An operator's cab floats on rubber mounts above two square steel tubes, 100 mm wide with 5 mm walls and about 80 mm of flat top. We need the piece between tube and mount. A rubber ring 60 mm across and 15 mm high rests on it, and an M16 screw through the mount reaches 18 mm below the rubber. The cab's panels hang 10 mm lower than the floor that sits on the ring, and must stay at least 20 mm above the tube. Cab and operator weigh about 750 kg, shared by four mounts. Allow 5 kN each way for jolts. Make 80 a year.

The tube's 5 mm wall would give an M16 screw only two and a half turns of thread, so the thread goes into a solid block welded on top.

The block is 70 mm square. That supports the whole 60 mm rubber ring and leaves 5 mm of flat tube on each side for a fillet weld. At 25 mm thick it takes all 18 mm of screw, more than one diameter, which is ample for 5 kN. It also lifts the panels to 25 + 15 − 10 = 30 mm above the tube.

It is cut from S355 plate and tapped right through, so there is no blind hole to collect chips.

CAD program (build123d, mm):

```python
"""Mount pad."""

import math
from collections import namedtuple
from build123d import *

Lobe = namedtuple("Lobe", "x y r")  # a round that an outline wraps
Holes = namedtuple("Holes", "d spots kind depth", defaults=("drill", None))  # kind: drill, tap, sink, ream or nipple
PITCH = {6: 1, 8: 1.25, 10: 1.5, 12: 1.75, 16: 2, 20: 2.5}


def corners(x, y, about=(0, 0)):
    return [(about[0] + a * x, about[1] + b * y) for a, b in ((1, 1), (-1, 1), (-1, -1), (1, -1))]


EDGE_BREAK = 0.5  # on the cut edges that a hand meets; small pieces are tumbled instead
NIPPLE = 16
NIPPLE_PITCH = 1.5
NIPPLE_TAP = 12
GREASE_BORE = 14.5
GREASE_WAY = 8
MOUNT_PAD = 70
MOUNT_T = 25
MOUNT_HOLE = Holes(16, [(0, 0)], "tap")


def runs(nodes, closed):
    """The straight runs of a path through corners (x, y), rounded corners (x, y, r) and lobes: start, end and direction of each."""
    rounds = [(Vector(n[0], n[1]), n.r if isinstance(n, Lobe) else 0) for n in nodes]
    out = []
    for (a, ra), (b, rb) in zip(rounds, rounds[1:] + rounds[:closed]):
        way = (b - a).normalized().rotate(Axis.Z, -math.degrees(math.asin((rb - ra) / (b - a).length)))
        right = way.rotate(Axis.Z, -90)
        out.append([a + right * ra, b + right * rb, way])
    for k, node in enumerate(nodes):
        if len(node) == 3 and not isinstance(node, Lobe):
            trim = node[2] * math.tan(math.radians(out[k - 1][2].get_angle(out[k][2])) / 2)
            out[k - 1][1] -= out[k - 1][2] * trim
            out[k][0] += out[k][2] * trim
    return out


def edges(lines, closed, left=0):
    """Those runs, moved to their left, and the arcs between them."""
    lines = [(a + way.rotate(Axis.Z, 90) * left, b + way.rotate(Axis.Z, 90) * left, way) for a, b, way in lines]
    arcs = [Edge.make_tangent_arc(p[1], p[2], q[0]) for p, q in zip(lines, lines[1:] + lines[:closed]) if (p[1] - q[0]).length > 1e-6]
    return [Edge.make_line(a, b) for a, b, _ in lines] + arcs


def upward(face):
    return face if face.normal_at().Z > 0 else -face


def outline(nodes, grow=0):
    """A face inside those nodes, taken anticlockwise. Only an outline that is rounded all over can grow."""
    return upward(Face(Wire(edges(runs(nodes, True), True, -grow))))


def drill(holes, face):
    """Drills into a plane, or into the top face at that height. A blind thread has its core hole three pitches deeper."""
    with Locations(face if isinstance(face, Plane) else Plane.XY.offset(face)), Locations(*holes.spots):
        if holes.kind == "sink":
            CounterSinkHole(holes.d / 2 + 0.5, 1.12 * holes.d, holes.depth, counter_sink_angle=90)
        elif holes.kind == "nipple":
            Hole(NIPPLE / 2, NIPPLE_TAP)
            Hole(GREASE_BORE / 2, NIPPLE_TAP + 3 * NIPPLE_PITCH)
            Hole(GREASE_WAY / 2)
        else:
            Hole(holes.d / 2, holes.depth)
        if holes.kind == "tap" and holes.depth:
            Hole((holes.d - PITCH[holes.d]) / 2, holes.depth + 3 * PITCH[holes.d])


def break_edges(piece, upright=()):
    """Chamfers every edge of the lowest and of the highest face, as far as the piece is built, and the upright edges that are given."""
    levels = piece.faces().filter_by(Plane.XY).group_by(Axis.Z)
    chamfer([*levels[0].edges(), *levels[-1].edges(), *upright], EDGE_BREAK)


def plate(nodes, thickness, *holes, broken=False):
    with BuildPart() as piece:
        extrude(outline(nodes), amount=thickness)
        if broken:
            break_edges(piece)
        for pattern in holes:
            drill(pattern, thickness)
    return piece.part


def flat(length, width, thickness, *holes, broken=False):
    """A rectangular plate about its middle."""
    return plate(corners(length / 2, width / 2), thickness, *holes, broken=broken)


result = flat(MOUNT_PAD, MOUNT_PAD, MOUNT_T, MOUNT_HOLE)
```
